- Under the nut of a rover's road wheel or return roller: passes the nut's clamp to the outer bearing. 320 a year.
- Datum: the bearing's outer face, outward positive, in mm.
- Bearing 6203: inner ring 17 x 24.4, which stands still. The outer ring turns.
- The axle's 17 mm journal ends at -0.5; an M12 stud goes on from there to 22.
- Nut: 18 across flats, clamping with about 20 kN.
- The turning wheel has a 40 mm bore and ends at 4. Mud and water reach this side first.
- Outward room for this part: 7, or the 14.4 mm high nut lacks thread.

The nut presses near the 12 mm stud, while the ring it must clamp only begins at 17 mm. A thin washer would dish into that step. I make this one 5 mm thick in S355: round an 18 mm circle the clamp shears it with 20,000 / (π x 18 x 5) = 71 MPa.

A 23 mm land, 1 mm high, touches the inner ring and nothing else. Above it the disc widens to 39 mm and closes the wheel's bore with a 0.5 mm gap all round. It acts as a mud shield without rubbing, and the 1 mm behind it keeps clear of the turning outer ring.

The bore is 12.5 mm. On an M12 thread, which may measure only 11.7 mm, the washer can sit 0.4 mm off centre and narrow that gap to 0.1 mm on one side, so it must be centred in the wheel's bore before the nut is tightened. The stepped face makes it a turning job from bar, finished with zinc.

CAD program (FreeCAD, mm):

```python
"""Wheel washer. The bearing's outer face is at z = 0, and outward is -z."""

import FreeCAD as App
import Part
from FreeCAD import Vector


class Wheel:
    """A twin-disc wheel with its two bearings and its axle."""
    def __init__(self, bearing, tube_d, stud, washer_t):
        self.bearing = bearing  # bore, inner ring and outside
        self.tube_d = tube_d  # of the spacer between the bearings
        self.stud = stud  # thread and length
        self.washer_t = washer_t


ROAD = Wheel(bearing=(17, 24.4, 40),  # 6203
             tube_d=22, stud=(12, 22.5), washer_t=5)
SHIELD_GAP = 1


def half_section(*points):
    """(radius, z) corners of a turned piece."""
    corners = [Vector(r, 0, z) for r, z in points]
    return Part.Face(Part.makePolygon(corners + corners[:1]))


def mud_shield(wheel, face, t):
    """Corners of a collar that fills the mouth of the wheel's bore but for a labyrinth gap, and bears on the inner ring at z = face."""
    rim, land = wheel.bearing[2] / 2 - 0.5, wheel.tube_d / 2 + 0.5
    return [(rim, face - t), (rim, face - SHIELD_GAP), (land, face - SHIELD_GAP), (land, face)]


wheel = ROAD

bore = wheel.stud[0] / 2 + 0.25
section = half_section((bore, -wheel.washer_t), *mud_shield(wheel, 0, wheel.washer_t), (bore, 0))

result = section.revolve(Vector(0, 0, 0), Vector(0, 0, 1), 360)
Part.show(result)
```
